Two of these face each other on top of a robot's neck and hold the axis about which its head nods, one carrying the servo and the other a bearing block; that makes 240 a year. From the neck's axis at the flat seat, there are M4 threads at x = ±13.5, y = ±9 and an 18 mm spigot 2 mm high, and the nod axis lies along x, 29 mm up. The servo (body 20 x 40.5 mm, output 10 mm from its lower end, four holes 10 x 48 mm apart) lays its flange on a plane at x = 28 with its body inward, and the 25 x 60 x 12 mm block uses the same plane and holes on the other side; the servo stalls at 3 N m, a sleeve of 34 mm inner radius surrounds the lowest 9 mm, and the swinging head begins at x = 47.

Since the servo and the block share one hole pattern, a single L-shaped bracket serves both sides, turned half round. I laser-cut it from 3 mm 5052 aluminium, which takes a tight bend, and bend it once.

The leg is 30 mm wide and 70 high, with its outer face at x = 28. A 20.4 x 40.9 mm window lets the servo's body through, and on the other side leaves room behind the bearing. That leaves two strips 4.8 mm wide. The stall torque pushes the upper screws sideways with 3,000 / 48 = 62 N. That bends each strip with 31 x 20 = 620 N mm, or about 54 MPa, which the sheet bears.

The servo's holes are tapped M3 in the sheet, as nuts would be hard to reach once both brackets stand. The foot has a round bite that sits against the spigot and centres it, and two M4 clearance holes. At 30 mm wide its corners still clear the sleeve.

CAD program (OpenSCAD, mm):

```openscad
// Servo bracket. An L that sits against the spindle's pilot; its leg takes the servo or the pivot block. Its origin is on the neck's axis, on its underside.

$fn = 96;
eps = 0.01;

NOD_Z = 1430;
PRINT_WALL = 3;
CLEAR_4 = 4.5;                              // clearance hole
MIDDLE = 3;
SPINDLE_PILOT = [18, 5];
DECK_UNDER = 1398;                          // where the neck sleeve lies on the spindle
YOKE_Z = DECK_UNDER + PRINT_WALL;
YOKE_X = 28;
YOKE_W = 30;
YOKE_SCREWS = [for (y = [-9, 9]) [13.5, y]];
SERVO = [40.5, 20, 26, 10];                 // standard servo: length, width, depth under the flange, output from the end
SERVO_HOLES = [for (u = [-5, 5], v = [-24, 24]) [u, SERVO[0] / 2 - SERVO[3] + v]];

axis = NOD_Z - YOKE_Z;
long = SERVO[0];
wide = SERVO[1];
end = SERVO[3];
foot_start = 5;
leg_top = axis + 41;
corner = 4;

function arc(centre, r, from, to) =
    let (n = $fn / 4)
    [for (i = [0:n]) let (a = from + (to - from) * i / n) centre + r * [cos(a), sin(a)]];

// The L from the side, with an inside radius of one thickness.
module section(t) {
    centre = [YOKE_X - 2 * t, 2 * t];
    polygon(concat(
        [[foot_start, 0]],
        arc(centre, 2 * t, -90, 0),
        [[YOKE_X, leg_top], [YOKE_X - t, leg_top]],
        arc(centre, t, 0, -90),
        [[foot_start, t]]
    ));
}

// A flat strip that runs down from y = 0, with rounded corners at its top.
module tongue(width, length) {
    hull() {
        for (side = [-1, 1])
            translate([side * (width / 2 - corner), -corner])
                circle(corner);
        translate([-width / 2, -length])
            square([width, length - corner]);
    }
}

// A strip of sheet, bent to an L, with rounded corners.
module bent(t, width) {
    intersection() {
        rotate([90, 0, 0])
            linear_extrude(width + 2, center = true)
                section(t);
        // foot
        translate([foot_start, 0, -1])
            linear_extrude(leg_top + 2)
                rotate(90)
                    tongue(width, YOKE_X);
        // leg
        rotate([90, 0, 90])
            linear_extrude(YOKE_X + 1)
                translate([0, leg_top])
                    tongue(width, leg_top + 1);
    }
}

// Cutters for holes square to the foot, reaching that far to both sides of its underside.
module holes(spots, d, reach) {
    for (spot = spots)
        translate(spot)
            cylinder(d = d, h = 2 * reach, center = true);
}

difference() {
    bent(MIDDLE, YOKE_W);

    rotate([90, 0, 90])
        linear_extrude(YOKE_X + eps) {
            translate([0, axis + long / 2 - end])
                square([wide + 0.4, long + 0.4], center = true);
            for (spot = SERVO_HOLES)
                translate([spot[0], axis + spot[1]])
                    circle(1.5);
        }

    holes([[0, 0]], SPINDLE_PILOT[0] + 0.2, 4);
    holes(YOKE_SCREWS, CLEAR_4, 4);
}
```
